Top of the spinning bell of a drone motor. It carries the magnet ring, drives the propeller and must let cooling air through to the windings. Heights are in mm above the arm.

- Shaft: 5.53 across, pressed in for good; its 7 mm collar bears on the cap's underside at 24.6.
- Propeller: a glass-filled nylon hub, 14.6 across, clamped down at height 28. It mustn't slip.
- Steel ring: 33.7 outside, 30.9 bore, top edge at 22.5; too thin to press on.
- Fourteen magnets inside the ring, each 21° wide, from radius 14.25 to 15.43, tops at 19.5. They must end up evenly spaced.
- Windings: up to height 21.3, out to radius 13.1.
- 0.42 N·m at up to 17,000 rpm.
- 16,000 a year.

Bore, ring seat and propeller seat must run true at 17,000 rpm, so the cap is turned in 7075-T6, then milled.

Nine windows let the air through and leave spokes 1.6 mm wide. The peak torque puts 0.42/(0.0143 × 9) = 3.3 N on each spoke's outer end. Over 7.1 mm that bends its 2.4 mm high root at 23 MPa, little for this alloy.

The ring is bonded over a spigot with 0.02 mm of gap a side. The spigot's lower edge is milled into a comb of fourteen teeth, 2.5 mm high. Each magnet slides between two teeth with 0.2° of play a side and stops against the solid spigot above, so the comb sets both pitch and height.

The underside is a shallow cone that clears the windings. The seat is 13 mm across, with 18 grooves 0.3 mm deep that bite into the nylon hub.

CAD program (FreeCAD, mm):

```python
"""Bell cap."""

import math
import FreeCAD as App
import Part
from FreeCAD import Vector

STATOR_D = 28
STATOR_H = 12
STATOR_Z = 7.5
BELL_D = 33.7
RING_TOP = 22.5
RING_ID = 30.9  # 1.4 of iron carries the magnets' flux below its knee
POLES = 14
MAGNET_ANGLE = 21
GLUE_GAP = 0.02
COMB_H, COMB_PLAY = 2.5, 0.2  # the cap's teeth between the magnets, and their play in degrees a side
CAP_RIM_Z, CAP_LIP_D, CAP_HUB_Z, CAP_HUB_D, CAP_BORE, CAP_CONE_Z, CAP_EDGE = 24, 29.2, 24.6, 10, 5.5, 26.8, 0.6
SEAT_Z, SEAT_D = 28, 13
SERRATIONS, SERRATION_DEEP = 18, 0.3  # they bite into the propeller's hub
SPOKES, SPOKE_W, WINDOW_R, WINDOW_CORNER = 9, 1.6, (7.2, 14.3), 1.2
LEAD_IN = 0.3

ORIGIN, AXIS_Z = Vector(0, 0, 0), Vector(0, 0, 1)


def blends(corners):
    """For each corner: where its radius begins, its middle and where it ends."""
    spots, out = [Vector(x, y, 0) for x, y, _ in corners], []
    for k, (spot, corner) in enumerate(zip(spots, corners)):
        back, on = (spots[k - 1] - spot).normalize(), (spots[(k + 1) % len(spots)] - spot).normalize()
        half, radius = back.getAngle(on) / 2, corner[2]
        run = radius / math.tan(half)
        out.append((spot + back * run, spot + (back + on).normalize() * (radius / math.sin(half) - radius), spot + on * run))
    return out


def outline(corners):
    """A face of straights and radii through corners (x, y, radius)."""
    arcs = blends(corners)
    edges = []
    for k, (start, middle, end) in enumerate(arcs):
        edges.append(Part.LineSegment(arcs[k - 1][2], start).toShape())
        edges.append(Part.Arc(start, middle, end).toShape())
    return Part.Face(Part.Wire(edges))


def polygon(points):
    """A face with straight sides through points."""
    return Part.Face(Part.makePolygon([*points, points[0]]))


MAGNET_TOP = STATOR_Z + STATOR_H
COMB_Z = MAGNET_TOP - COMB_H
CAP_OUTSIDE = [(SEAT_D / 2, SEAT_Z), (SEAT_D / 2, CAP_CONE_Z), (BELL_D / 2 - 2 * CAP_EDGE, CAP_RIM_Z + 0.2), (BELL_D / 2, CAP_RIM_Z - CAP_EDGE), (BELL_D / 2, RING_TOP)]
SPIGOT_R = RING_ID / 2 - GLUE_GAP  # the ring is bonded on: it is too thin for a press fit
CAP_SPIGOT = [(SPIGOT_R, RING_TOP), (SPIGOT_R, COMB_Z + LEAD_IN), (SPIGOT_R - LEAD_IN, COMB_Z)]
CAP_INSIDE = [(CAP_LIP_D / 2, COMB_Z), (CAP_LIP_D / 2, RING_TOP + 0.3), (CAP_HUB_D / 2, CAP_HUB_Z), (CAP_BORE / 2 + LEAD_IN, CAP_HUB_Z), (CAP_BORE / 2, CAP_HUB_Z + LEAD_IN)]


def cap_window():
    """The corners of the opening between two spokes, which lies about +x."""
    def beside_spoke(r):
        turn = math.pi / SPOKES - math.asin(SPOKE_W / 2 / r)
        return r * math.cos(turn), r * math.sin(turn), WINDOW_CORNER
    half = [beside_spoke(r) for r in WINDOW_R]
    return [*half, (WINDOW_R[1] + 0.15, 0, 7), *[(x, -y, r) for x, y, r in half[::-1]]]


profile = [(CAP_BORE / 2, SEAT_Z), *CAP_OUTSIDE, *CAP_SPIGOT, *CAP_INSIDE]
part = polygon([Vector(r, 0, z) for r, z in profile]).revolve(ORIGIN, AXIS_Z, 360)

notch = [(STATOR_D / 2, COMB_Z), (BELL_D / 2, COMB_Z), (BELL_D / 2, MAGNET_TOP), (STATOR_D / 2, MAGNET_TOP)]
seat = polygon([Vector(r, 0, z) for r, z in notch]).revolve(ORIGIN, AXIS_Z, MAGNET_ANGLE + 2 * COMB_PLAY)
for k in range(POLES):  # a seat for each magnet's end
    part = part.cut(seat.rotated(ORIGIN, AXIS_Z, 360 * k / POLES - COMB_PLAY))

window = outline(cap_window()).extrude(Vector(0, 0, SEAT_Z))
for k in range(SPOKES):
    part = part.cut(window.rotated(ORIGIN, AXIS_Z, 360 * k / SPOKES))

vee = [(0, SEAT_Z - SERRATION_DEEP), (2 * SERRATION_DEEP, SEAT_Z + SERRATION_DEEP), (-2 * SERRATION_DEEP, SEAT_Z + SERRATION_DEEP)]
groove = polygon([Vector(-SEAT_D, y, z) for y, z in vee]).extrude(Vector(2 * SEAT_D, 0, 0))
for k in range(SERRATIONS // 2):
    part = part.cut(groove.rotated(ORIGIN, AXIS_Z, 360 * k / SERRATIONS))

result = part
Part.show(result)
```
